- Quietens the air jet from a robot vacuum's blower without choking it.
- Datum: floor of the exhaust channel.
- The channel's side walls taper: it is 21.3 mm wide at the floor and 22 mm at the walls' top, 33.8 mm up.
- A roof rib runs lengthwise over the middle of the channel, 34 mm above the floor; the roof itself is at 37 mm.
- The blower's outlet is 16 mm wide, from 13 to 30 mm above the floor. It blows along the channel and ends 21 mm before the free length given below.
- Free length of channel for this piece: 13 mm. Over its last 2 mm a second roof rib crosses the whole channel, also 34 mm above the floor.
- Filtered, warm, dry air. It stays in place for the robot's life, glued in the channel.
- 100,000 a year.

The jet must pass through the piece, not beside it, so it fills the channel from wall to wall. I cut it from coarse open-cell foam, which breaks up the jet and still lets air through.

At 22.5 mm wide, it is squeezed by 1.2 mm at the floor and 0.5 mm at the top, and so closes against both tapered walls. It stands 33.5 mm high, 0.5 mm under the roof rib, so the top of the robot goes on without crushing it. A 3.5 mm gap remains under the roof beside that rib. The jet leaves the blower no higher than 30 mm, but it widens by about 1 mm in 5 on each side and so reaches 34 mm or more at the foam: its upper fringe will slip over there. The piece therefore stands right ahead of the cross rib, which leaves only 0.5 mm open above the foam. Some air will still pass through that slit.

The thickness is 6 mm along the flow, less than half the free length, to keep the back pressure low. Both noise and pressure loss remain to be measured.

The model, in OpenSCAD:

```openscad
// Exhaust foam. Coarse and open: it stands across the exhaust channel and deadens the jet.
//
// Drawn lying flat, with the origin in the middle of one face: x runs across the channel,
// y points down to the channel's floor at y = 16.75, and z runs along the flow.

$fn = 96;

baffle_size = [22.5, 33.5, 6];
corner_radius = 1;

module centred(length, width, radius) {
    offset(r = radius)
        square([length - 2 * radius, width - 2 * radius], center = true);
}

linear_extrude(height = baffle_size[2])
    centred(baffle_size[0], baffle_size[1], corner_radius);
```
